- Four of these hold a moulded trim above the deck of an indoor robot, so 4,000 are needed a year.
- Datum: the point on the deck directly below the trim's boss face.
- Trim: one boss, 8.2 mm across, its end face upright above the datum. Its centre is 74.2 mm above the deck, and it takes a 4.2 mm tapping screw driven from behind.
- Deck: flat steel with two M4 threads, 13 mm apart across the part and 20 mm behind the boss face.
- Load: a visitor's 20 N push on the trim, square to the boss face, taken by one part in the worst case.
- Hidden, dry, indoors.

A 20 N push 74.2 mm above the deck bends the part with 1.5 N m. It is a strip 24 mm wide and 3.42 mm thick. Across the two screw holes in its foot 15 mm are left, with a section modulus of 29 mm³, so it sees 51 MPa. Mild steel is ample. Laser cutting and one bend need no tool of their own.

The leg is 82 mm high, 8 mm more than the screw's height. The foot is 28 mm long and has two 4.5 mm holes for the deck's M4 threads. The 4.8 mm hole in the leg leaves the tapping screw 0.6 mm of play for aligning the trim. The inside bend radius equals the thickness, and the free corners are rounded to 3 mm. Zinc plating protects the hidden part.

The model, in CadQuery:

```python
"""Trim angle."""

import cadquery as cq

WALL = 3.0
SLOT_HIGH = 200
DECK_T = 4.76
BRACKET_T = 3.42
DECK_Z = SLOT_HIGH + WALL
DECK_TOP = DECK_Z + DECK_T
TRIM_Z = 282
ANGLE_W, ANGLE_FOOT, ANGLE_PITCH, ANGLE_BACK = 24, 28, 13, 20  # width, length of the foot, and its screws: their pitch, and how far they lie behind the boss face


def folded(height, foot, t, width):
    """A strip bent to a radius of one thickness."""
    return (
        cq.Workplane("YZ")
        .polyline([(0, height), (0, 0), (foot, 0), (foot, t), (t, t), (t, height)])
        .close()
        .extrude(width / 2, both=True)
        .edges("|X")
        .edges(cq.selectors.NearestToPointSelector((0, 0, 0)))
        .fillet(2 * t)
        .edges("|X")
        .edges(cq.selectors.NearestToPointSelector((0, t, t)))
        .fillet(t)
    )


def round_ends(part, r):
    """Rounds the four corners at the two ends of a bent strip."""
    return part.faces(">Z").edges("|Y").fillet(r).faces(">Y").edges("|Z").fillet(r)


def holes(places, d, plane="XY", deep=10):
    return cq.Workplane(plane).pushPoints(places).circle(d / 2).extrude(deep / 2, both=True)


width = ANGLE_W
height = TRIM_Z - DECK_TOP + 8
foot_d = 4.5
pitch = ANGLE_PITCH
leg_d = 4.8

part = round_ends(folded(height, ANGLE_FOOT, BRACKET_T, width), 3)
part = part.cut(holes([(s * pitch / 2, ANGLE_BACK) for s in (1, -1)], foot_d))
part = part.cut(holes([(0, TRIM_Z - DECK_TOP)], leg_d, "XZ"))

result = part
```
